Robot forearm, 20 a year. Datum: root face x = 0, on roll axis J4; y left, z up.

- J4 output: 62 mm spigot, eight M4 on 46. A cable tube with a 32 × 2 mm collar is held under it.
- Wrist axis J5: x = 359, along y. The wrist, radius 46, turns between y = ±43 and enters from −y.
- J5 reducer: body 62, flange 80, six M3 on 72; seats at y = 44 from inside.
- J5 servo: 40 mm square, across the arm at x = 218. Its belt runs outside the left wall, within 18 mm of z = 0.
- Side covers: seats y = ±52; 17 mm high.
- Right side plate: y = −44, M5 at x = 271, z = ±37.
- Air block: top face z = 48, opening 98 × 20 from x = 32, y = −24.
- Conduit clamp: on z = 48, M4 at x = 171 and 207, y = −22. The tool's cable comes up to it at x = 147, y = −16.
- Valve cover: on z = −48, M3 at x = 159 and 201, y = ±24.

Only the left side supports the wrist. J1 bends it sideways with 80 N m, reversing, just behind J5.

A closed box resists twist best and leaves the middle free for cables, so the forearm is a hollow sand casting in A356, parted at z = 0. It starts 106 mm square at the root, where a 10 mm web takes the J4 screws.

The wrist enters from the right, so only the left cheek runs on to J5. Flat, at 93 × 8 mm, its modulus would be 992 mm³ and 80 N m would give 81 MPa, above A356's fatigue strength of about 60. Two ribs, 16 mm wide, 9 mm high and 90 mm long, raise the modulus to about 1,970 mm³ and bring the stress behind the reducer's bore to 41 MPa. They lie 21 mm off the middle, clear of the belt, and fit under the 17 mm cover.

The ribs are milled from a cast pad in the same setting as the cover's seat. Root, reducer seat and top face are milled too. Side openings admit the servo and fingers.

The model, in build123d:

```python
"""Forearm. Here x is measured from J3, so the root face, the brief's x = 0, lies at x = 111."""

import math
from collections import namedtuple
from build123d import *

J2_Z = 400  # shoulder axis over the foot
UPPER_ARM = 435  # J2 to J3
ELBOW_OFFSET = 50  # J3 to the J4 axis
FOREARM = 470  # J3 to J5
DRAFT = math.tan(math.radians(1.1))  # of the sand castings
STOCK = 3  # left on cast faces that are machined
PILOT = 3  # depth of the recess that centres a link on its reducer
LEAD_IN = 0.5
PITCH = {2.5: 0.45, 3: 0.5, 4: 0.7, 5: 0.8, 6: 1, 8: 1.25, 10: 1.5, 12: 1.75, 16: 2}
CLEARANCE = {2.5: 2.9, 3: 3.4, 4: 4.5, 5: 5.5, 6: 6.6, 8: 9, 10: 11}
COUNTERBORE = {2.5: 5.5, 3: 6.5, 4: 8, 5: 10, 6: 11, 8: 15, 10: 18}
WAYS = {"+X": (1, 0, 0), "-X": (-1, 0, 0), "+Y": (0, 1, 0), "-Y": (0, -1, 0), "+Z": (0, 0, 1), "-Z": (0, 0, -1)}
Holes = namedtuple("Holes", "way level spots d depth kind screw sink frame", defaults=(0, 0, Location()))
Cut = namedtuple("Cut", "way floor top corners fit", defaults=(False,))


def sin(angle):
    return math.sin(math.radians(angle))


def cos(angle):
    return math.cos(math.radians(angle))


def point(axis, level, spot):
    u, v = spot
    return {"X": (level, u, v), "Y": (u, level, v), "Z": (u, v, level)}[axis[-1]]


def across(axis, level):
    return {"X": Plane.YZ.offset(level), "Y": Plane.XZ.offset(-level), "Z": Plane.XY.offset(level)}[axis[-1]]


def sense(way):
    return 1 if way[0] == "+" else -1


def polar(r, angle, centre=(0, 0)):
    return centre[0] + r * cos(angle), centre[1] + r * sin(angle)


def ring(d, count, start=0, centre=(0, 0)):
    return [polar(d / 2, start + 360 * k / count, centre) for k in range(count)]


def grid(us, vs):
    return [(u, v) for u in us for v in vs]


def both(size, middle=0):
    return middle - size, middle + size


def disc(d, centre=(0, 0)):
    return [(*centre, d / 2)]


def rect(u0, u1, v0, v1, r=0):
    return [(u0 + r, v0 + r, r), (u1 - r, v0 + r, r), (u1 - r, v1 - r, r), (u0 + r, v1 - r, r)]


def turned(corners, angle, to=(0, 0)):
    return [(to[0] + u * cos(angle) - v * sin(angle), to[1] + u * sin(angle) + v * cos(angle), *r) for u, v, *r in corners]


def grown(corners, by):
    return [(u, v, r + by) for u, v, r in corners]


def tangents(corners):
    """The straight runs of an outline that goes anticlockwise round circles (u, v, r); r < 0 is a hollow corner."""
    runs = []
    for (u0, v0, r0), (u1, v1, r1) in zip(corners, corners[1:] + corners[:1]):
        out = math.degrees(math.atan2(v1 - v0, u1 - u0) - math.acos((r0 - r1) / math.hypot(u1 - u0, v1 - v0)))
        runs.append((polar(r0, out, (u0, v0)), polar(r1, out, (u1, v1)), out))
    return runs


def outline(axis, level, corners):
    """The face inside that outline, across an axis."""
    if len(corners) == 1:
        return across(axis, level) * Pos(*corners[0][:2]) * Face(Wire.make_circle(corners[0][2]))
    runs, edges = tangents(corners), []
    for (start, end, out), (after, _, next_out), (u, v, r) in zip(runs, runs[1:] + runs[:1], corners[1:] + corners[:1]):
        edges.append(Edge.make_line(start, end))
        if r:
            sweep = (next_out - out) % 360 if r > 0 else -((out - next_out) % 360)
            edges.append(Edge.make_three_point_arc(end, polar(r, out + sweep / 2, (u, v)), after))
    return across(axis, level) * Face(Wire(edges))


def prism(axis, start, end, corners, mode=Mode.ADD):
    """Extrudes an outline along an axis."""
    return extrude(outline(axis, start, corners), amount=abs(end - start), dir=point(axis, end - start, (0, 0)), mode=mode)


def drafted(axis, start, end, corners, edge=0, draft=DRAFT):
    """A solid that narrows from start to end by the draft, its far edge rounded."""
    solid = Solid.make_loft([outline(axis, start, corners).outer_wire(), outline(axis, end, grown(corners, -draft * abs(end - start))).outer_wire()], ruled=True)
    return solid.fillet(edge, face_at(solid, axis, end).edges()) if edge else solid


def parted(axis, low, high, corners, edge=0):
    """A solid drafted both ways from a parting at 0."""
    return drafted(axis, 0, high, corners, edge).fuse(drafted(axis, 0, low, corners, edge)).clean()


def face_at(shape, axis, level):
    k = "XYZ".index(axis[-1])
    faces = shape.faces().filter_by(GeomType.PLANE).filter_by(lambda f: abs(tuple(f.normal_at())[k]) > 0.99999 and abs(tuple(f.center())[k] - level) < 1e-3)
    return faces.sort_by(SortBy.AREA)[-1]


def lathe(profile, at=Plane.XY, mode=Mode.ADD):
    """Revolves a profile of (diameter, z) about the z of a plane."""
    face = Face(Wire.make_polygon([at.from_local_coords((d / 2, 0, z)) for d, z in profile]))
    return revolve(face, Axis(at.origin, at.z_dir), mode=mode)


def tapped(way, level, spots, screw, depth, through=False, frame=Location()):
    return Holes(way, level, spots, screw, depth, "tapped through" if through else "tapped", screw, 0, frame)


def clear(way, level, spots, screw, depth, sink=0, frame=Location()):
    """Clearance holes right through, counterbored by sink."""
    return Holes(way, level, spots, CLEARANCE[screw], depth, "through", screw, sink, frame)


def plain(way, level, spots, d, depth, kind="through"):
    return Holes(way, level, spots, d, depth, kind)


def mouths(holes, below=0):
    """A place at the mouth of each hole, with z pointing out of it."""
    level = holes.level - sense(holes.way) * below
    return [holes.frame * Plane(point(holes.way, level, spot), z_dir=WAYS[holes.way]).location for spot in holes.spots]


def tap_drill(screw):
    return round(screw - PITCH[screw] + 0.01, 1 if screw > 3 else 2) if screw > 3 else screw - PITCH[screw]


def drilled_depth(holes):
    return holes.depth + 3 * PITCH[holes.screw] if holes.kind == "tapped" else holes.depth


def drill(rows, pilots=True):
    """Makes rows of holes. A blind thread has its tap drill 3 pitches deeper."""
    for holes in rows:
        with Locations(*mouths(holes)):
            if holes.sink:
                CounterBoreHole(holes.d / 2, COUNTERBORE[holes.screw] / 2, holes.sink, holes.depth)
            else:
                Hole(holes.d / 2, holes.depth)
            if holes.kind == "tapped" and pilots:
                Hole(tap_drill(holes.screw) / 2, drilled_depth(holes))
        if holes.kind == "blind":  # the drill's point
            with Locations(*mouths(holes, holes.depth)):
                Cone(0, holes.d / 2, 0.3 * holes.d, align=(Align.CENTER, Align.CENTER, Align.MAX), mode=Mode.SUBTRACT)


def mill(cuts):
    """Mills faces, pockets and bores, each from its top down to its floor. A fit has a lead-in."""
    for cut in cuts:
        prism(cut.way, cut.floor, cut.top, cut.corners, Mode.SUBTRACT)
        if cut.fit:
            (u, v, r), = cut.corners
            mouth = Plane(point(cut.way, cut.top, (u, v)), z_dir=WAYS[cut.way])
            lathe([(0, 0), (2 * (r + LEAD_IN), 0), (2 * r, -LEAD_IN), (0, -LEAD_IN)], mouth, Mode.SUBTRACT)


Reducer = namedtuple("Reducer", "name ratio od flange pcd count screw body depth out_z bore shaft out_d out_pcd out_count out_screw in_d in_z in_pcd in_count in_screw grams")
UNIT_40 = Reducer("high-torque size 40, 80 to 1, 268 N m", 80, 175, 14, 158, 8, 6, 140, 40, 30, 46, 55, 118, 88, 12, 6, 64, 48, 55, 4, 4, (5236, 1540, 660))
UNIT_20 = Reducer("size 20, 50 to 1, 25 N m", 50, 95, 8, 84, 6, 3, 74, 25.5, 19, 21, 26, 62, 46, 8, 4, 34, 31.5, 27.5, 3, 3, (938, 276, 120))
UNIT_17 = Reducer("flat size 17, 80 to 1, 22 N m", 80, 80, 6, 72, 6, 3, 62, 8, 13, 14, 18, 52, 40, 8, 3, 28, 11, 21, 3, 3, (330, 110, 45))
Stage = namedtuple("Stage", "pitch width driven driver teeth face")
J5_STAGE = Stage(3, 6, 36, 36, 130, 8.5)


def output_spots(unit, centre=(0, 0)):
    return ring(unit.out_pcd, unit.out_count, 180 / unit.out_count, centre)


def flange_spots(unit, centre=(0, 0)):
    return ring(unit.pcd, unit.count, 180 / unit.count, centre)


def pitch_radius(stage, teeth):
    return teeth * stage.pitch / (2 * math.pi)


def centres(stage):
    """The distance between the pulleys at which the belt is taut."""
    r1, r2, distance = pitch_radius(stage, stage.driven), pitch_radius(stage, stage.driver), stage.teeth * stage.pitch / 2
    for _ in range(12):
        lean = math.asin((r1 - r2) / distance)
        distance = (stage.teeth * stage.pitch - r1 * (math.pi + 2 * lean) - r2 * (math.pi - 2 * lean)) / (2 * math.cos(lean))
    return distance


LINER_COLLAR = 2
LINERS = {"J1": (UNIT_40, 102, 60), "J4": (UNIT_20, 63, 32)}  # reducer, length, collar
DRUM_D = 226
DRUM_TOP = 231
ORIGIN_D, MARK_D, ORIGINS = 5, 3, {}
ORIGINS["Base"] = [plain("+Y", DRUM_D / 2 - 4, [(0, DRUM_TOP - 11)], MARK_D, 3, "blind"), plain("-Y", 4 - DRUM_D / 2, [(0, DRUM_TOP - 11)], MARK_D, 3, "blind")]
TURNTABLE_D = 218
TURNTABLE_Z = DRUM_TOP + 1
CHEEK_IN = 77
CHEEK_OUT = 116
J2_ORIGIN = polar(97, 108)
ORIGINS["Shoulder"] = [plain("+Y", CHEEK_OUT, turned([J2_ORIGIN], 0, (0, J2_Z)), ORIGIN_D, CHEEK_OUT - CHEEK_IN, "reamed through"), plain("-X", -TURNTABLE_D / 2, [(0, TURNTABLE_Z + 6)], MARK_D, 3, "blind")]
ARM_W = 75
ARM_WALL = 8
FORK_IN = 67
FORK_FLOOR = 78
J3_ORIGIN = polar(67, 40)
ORIGINS["Upper arm"] = [plain("+Y", ARM_W, [J2_ORIGIN], ORIGIN_D, ARM_WALL, "reamed through"), plain("+Y", FORK_FLOOR, turned([J3_ORIGIN], 0, (0, UPPER_ARM)), ORIGIN_D, FORK_FLOOR - FORK_IN, "reamed through")]
ELBOW_W = 66
NOSE = 54
NOSE_END = 110
ORIGINS["Elbow"] = [plain("+Y", ELBOW_W, [J3_ORIGIN], ORIGIN_D, 6, "reamed"), plain("+Z", ELBOW_OFFSET + NOSE + 1, [(NOSE_END - 6, 0)], MARK_D, 3, "blind")]
FOREARM_ROOT, COVER_START, FOREARM_END, FOREARM_SIDE, FOREARM_W, WRIST_IN, WRIST_R = NOSE_END + 1, 252, 392, 52, 69, 44, 46
FOREARM_ROWS = [(FOREARM_ROOT - STOCK - 1, 53, 53, 26), (155, 55, 52, 23), (205, 56, 50.5, 17), (COVER_START + STOCK, 56.5, 49, 11)]  # x, half width, half height, corner
ROOT_WEB = FOREARM_ROOT + 13
COVER_NOSE = 232
FOREARM_SCREWS = grid((COVER_START + 11,), both(39)) + grid((362,), both(39)) + [(FOREARM + 39, 0)]
J5_SERVO_AT = (FOREARM - centres(J5_STAGE), 0)
J5_PLATE_SCREWS = grid(both(12), both(29))
SIDE_PLATE_START = 372
SIDE_PLATE_SCREWS = grid((382,), both(37))
VALVE_BOX = (222, 322)
VALVE_SCREWS = [(270, -24), (270, 24), (312, -24), (312, 24)]
FITTINGS_Y, MANIFOLD_X, MANIFOLD_W = -14, (144, 240), 18
MANIFOLD, MANIFOLD_SCREWS = rect(*MANIFOLD_X, *both(MANIFOLD_W / 2, FITTINGS_Y), 3), grid((164, 212), (-28.5,))
CLAMP_AT = (300, -22)
CLAMP_SCREWS = grid(both(18, CLAMP_AT[0]), (CLAMP_AT[1],))
FOREARM_TOP = 48
CHEEK_RIB_X, CHEEK_RIB_Z, CHEEK_RIB_TOP = (372, 462), (21, 37), FOREARM_SIDE + 9
COVER_SEAT_X, COVER_SEAT_H = (COVER_NOSE - 1, 560), 58
LEFT_COVER_SEAT = [rect(COVER_SEAT_X[0], CHEEK_RIB_X[0] - 10, *both(COVER_SEAT_H), WRIST_R), rect(J5_SERVO_AT[0] - 29, CHEEK_RIB_X[0], *both(COVER_SEAT_H + 4), 10),
                   rect(CHEEK_RIB_X[1], COVER_SEAT_X[1], *both(COVER_SEAT_H), 10),
                   *[rect(CHEEK_RIB_X[0] - 12, CHEEK_RIB_X[1] + 12, *z, 10) for z in ((-COVER_SEAT_H - 4, -CHEEK_RIB_Z[1]), both(CHEEK_RIB_Z[0]), (CHEEK_RIB_Z[1], COVER_SEAT_H + 4))]]
FOREARM_CUTS = [Cut("-X", FOREARM_ROOT, FOREARM_ROOT - STOCK - 4, rect(-68, 68, -68, 68)),
                Cut("-X", FOREARM_ROOT + PILOT, FOREARM_ROOT, disc(UNIT_20.out_d), True),
                Cut("-X", FOREARM_ROOT + PILOT + LINER_COLLAR + 0.1, FOREARM_ROOT + PILOT, disc(LINERS["J4"][2] + 0.2)),
                Cut("-X", ROOT_WEB + 3, FOREARM_ROOT + PILOT, disc(22)),
                Cut("+Y", CHEEK_RIB_TOP, FOREARM_W + 3, rect(*COVER_SEAT_X, *both(COVER_SEAT_H))),
                *[Cut("+Y", FOREARM_SIDE, FOREARM_W + 3, field) for field in LEFT_COVER_SEAT],
                Cut("+Y", 40, FOREARM_SIDE, rect(J5_SERVO_AT[0] - 29, J5_SERVO_AT[0] + 23, -22, 22, 5)),
                Cut("-Y", -FOREARM_SIDE, -FOREARM_W - 3, rect(COVER_SEAT_X[0], 450, *both(COVER_SEAT_H), WRIST_R)),
                Cut("-Y", -WRIST_IN, -FOREARM_SIDE, rect(SIDE_PLATE_START, 410, -65, 65)),
                Cut("-Y", WRIST_IN, WRIST_IN - STOCK - 3, rect(FOREARM - 65, 535, -65, 65)),
                Cut("-Y", FOREARM_SIDE + 1, WRIST_IN, disc(UNIT_17.body, (FOREARM, 0)), True),
                Cut("+Z", FOREARM_TOP, FOREARM_TOP + 7, rect(140, 325, -34, -2, 8)),
                Cut("-Z", -FOREARM_TOP, -FOREARM_TOP - 7, rect(VALVE_BOX[0] - 1, VALVE_BOX[1] + 8, -36, 36, 7))]
MANIFOLD_WINDOW = Cut("+Z", FOREARM_TOP - 10, FOREARM_TOP, grown(MANIFOLD, 1))
FOREARM_HOLES = [clear("+X", ROOT_WEB, output_spots(UNIT_20), 4, ROOT_WEB - FOREARM_ROOT - PILOT),
                 tapped("+Y", FOREARM_SIDE, FOREARM_SCREWS[:4], 3, 9), tapped("+Y", FOREARM_SIDE, FOREARM_SCREWS[4:], 3, 8, True), tapped("-Y", -FOREARM_SIDE, FOREARM_SCREWS[:4], 3, 9),
                 tapped("+Y", FOREARM_SIDE, turned(J5_PLATE_SCREWS, 0, J5_SERVO_AT), 3, 9, True), tapped("-Y", WRIST_IN, flange_spots(UNIT_17, (FOREARM, 0)), 3, 8, True),
                 tapped("-Y", -WRIST_IN, SIDE_PLATE_SCREWS, 5, 10), tapped("-Z", -FOREARM_TOP, VALVE_SCREWS, 3, 8, True),
                 tapped("+Z", FOREARM_TOP, MANIFOLD_SCREWS, 3, 8, True), tapped("+Z", FOREARM_TOP, CLAMP_SCREWS, 4, 8, True), plain("+Z", FOREARM_TOP, [(258, -16)], 12, 8)]
ORIGINS["Forearm"] = [plain("+Z", 53, [(FOREARM_ROOT + 6, 0)], MARK_D, 3, "blind"), plain("+Z", WRIST_R, [(FOREARM, (WRIST_IN + FOREARM_SIDE) / 2)], MARK_D, 2, "blind")]


def forearm_section(x, half_w, half_h, corner):
    """A rounded square whose sides lean in from the parting at z = 0."""
    y, z = half_w - corner - 0.6, half_h - corner
    return outline("X", x, [(-y, -z, corner), (y, -z, corner), (half_w + 0.7 - corner - 3, 0, corner + 3), (y, z, corner), (-y, z, corner), (corner + 3 - half_w - 0.7, 0, corner + 3)])


def forearm_body():
    side, inner, root = FOREARM_SIDE + STOCK + 1, WRIST_IN - STOCK - 1, FOREARM_ROWS[0][0] + 0.1
    plan = [(COVER_START, 3 - side, 3), (FOREARM_END - 3, 3 - side, 3), (FOREARM_END + 5, inner - 5, -5), (FOREARM + 60, inner + 3, 3), (FOREARM + 60, side - 3, 3), (COVER_START, side - 3, 3)]
    with BuildPart() as body:
        add(parted("Z", -52, 52, plan))
        prism("Y", -70, 70, [(COVER_START - 8, -48.9, 0), (FOREARM, 0, WRIST_R), (COVER_START - 8, 48.9, 0)], Mode.INTERSECT)
        loft([forearm_section(*row) for row in FOREARM_ROWS])
        prism("Y", -80, 80, [(root, 0, 0), (root + 60 * DRAFT, -60, 0), (FOREARM + 60, -60, 0), (FOREARM + 60, 60, 0), (root + 60 * DRAFT, 60, 0)], Mode.INTERSECT)
        add(parted("Z", -FOREARM_TOP - 2, FOREARM_TOP + 2, rect(240, 324, -33, 32, 8)))  # pads for the valve cover and the conduit's clamp
        add(parted("Z", *both(CHEEK_RIB_Z[1] + STOCK), rect(CHEEK_RIB_X[0] - STOCK, CHEEK_RIB_X[1] + STOCK, WRIST_IN + 2, CHEEK_RIB_TOP + STOCK, 4)))  # the ribs are milled out of this pad
    return body.part


def forearm_room():
    rows = [(ROOT_WEB, 45, 41, 19), (200, 46, 41.5, 14), (COVER_START - 8, 44, 41, 11)]
    with BuildPart() as room:
        loft([outline("X", x, rect(-w, w, -h, h, r)) for x, w, h, r in rows], ruled=True)
        prism("X", COVER_START - 9, SIDE_PLATE_START - 1, rect(*both(FOREARM_SIDE - 9), -40, 40, 12))
        prism("Y", -FOREARM_SIDE - STOCK - 3, -30, rect(272, 352, -30, 30, 12))
        prism("X", SIDE_PLATE_START - 5, FOREARM_END + 1, disc(60))
    return room.part


WRIST_W = WRIST_IN - 1
WRIST_BOX_END = 58
WRIST_BOX_W = 42
ORIGINS["Wrist"] = [plain("+Z", WRIST_R, [(0, WRIST_W - 12)], MARK_D, 2, "blind"), plain("+Y", WRIST_BOX_W, [(WRIST_BOX_END - 10, 0)], MARK_D, 2, "blind")]

with BuildPart() as forearm:
    add(forearm_body())
    add(forearm_room(), mode=Mode.SUBTRACT)
    mill([*FOREARM_CUTS, MANIFOLD_WINDOW])
    drill(FOREARM_HOLES + ORIGINS["Forearm"])

result = forearm.part
```
